We need a cover for the satellite receiver on top of a drone. It must let the signal at 1,575 MHz through and keep dust and knocks off the antenna.

Measure from the shoulder of the lower housing, which is 46 mm across. Inside the shoulder a lip, 43 mm across and 1 mm thick, stands up 1.2 mm. The antenna is a ceramic square of 25 mm, centred, and its top is 3 mm above the shoulder. Three screws of 2.2 mm come from below on an 18 mm radius, at 90, 210 and 330 degrees to the antenna's x axis. Each passes a seat 1.3 mm below the shoulder and reaches 5.1 mm beyond that seat. The board in between is notched 5.2 mm wide for whatever surrounds the screws.

The cover sits in full sun. 3,000 a year, one on each craft.

Metal would block the antenna, so the cover is plastic: ASA, which stands sunlight, injection moulded with a plain core and cavity.

It is a shallow cap, 46 mm across and 5.4 mm high, with a 1.4 mm wall. That puts the ceiling 4 mm above the shoulder, 1 mm clear of the ceramic. The outer edge is rounded to 4.4 mm, and the ceiling stays flat out to the antenna's corners. Inside, the rim is 43.2 mm across and slips over the lip with 0.1 mm all round.

Three bosses, 4.4 mm across, reach down through the board's notches to the screw seats, so the screws pull solid plastic together and don't bend the cover. They pass the antenna's sides by about 0.8 mm at the closest. Their holes taper from 1.8 mm for the thread and run 0.6 mm past the screw tips, with about 1 mm of roof left above.

The model, in FreeCAD:

```python
"""Puck dome."""

import math
import FreeCAD as App
import Part
from FreeCAD import Vector

DRAFT = 1
FC_PILOT = 1.7
PUCK_D, DISH_H, DOME_H, DOME_R = 46, 4.6, 5.4, 4.4
PUCK_WALL = 1.4
PUCK_SCREW_R = 18
PUCK_SCREW_ANGLES = (90, 210, 330)
PUCK_WELL_H = 1.9
PUCK_BOSS_D = 4.4


def tan(angle):
    return math.tan(math.radians(angle))


def polar(radius, angle):
    return radius * math.cos(math.radians(angle)), radius * math.sin(math.radians(angle))


PUCK_SCREWS = [polar(PUCK_SCREW_R, angle) for angle in PUCK_SCREW_ANGLES]


def drafted(d, height, base, angle=DRAFT):
    """A round extrusion whose walls lean in by the mould's draft, or out if the angle is negative."""
    return Part.makeCone(d / 2, d / 2 - height * tan(angle), height, base)


def dome_body(wall=0):
    r, top = PUCK_D / 2 - wall, DOME_H - wall
    body = Part.makeCone(r, r - top * tan(DRAFT), top)
    rim = [e for e in body.Edges if e.CenterOfMass.z > top - 0.001]
    return body.makeFillet(DOME_R - wall, rim)


end, ceiling = PUCK_WELL_H + PUCK_WALL - DISH_H, DOME_H - 0.7 * PUCK_WALL
screws = [Vector(x, y, end) for x, y in PUCK_SCREWS]
dome = dome_body().cut(dome_body(PUCK_WALL))
dome = dome.multiFuse([drafted(PUCK_BOSS_D, ceiling - end, p, -DRAFT) for p in screws]).removeSplitter()
for p in screws:
    dome = dome.cut(drafted(FC_PILOT + 0.1, ceiling - end, p))

result = dome
Part.show(result)
```
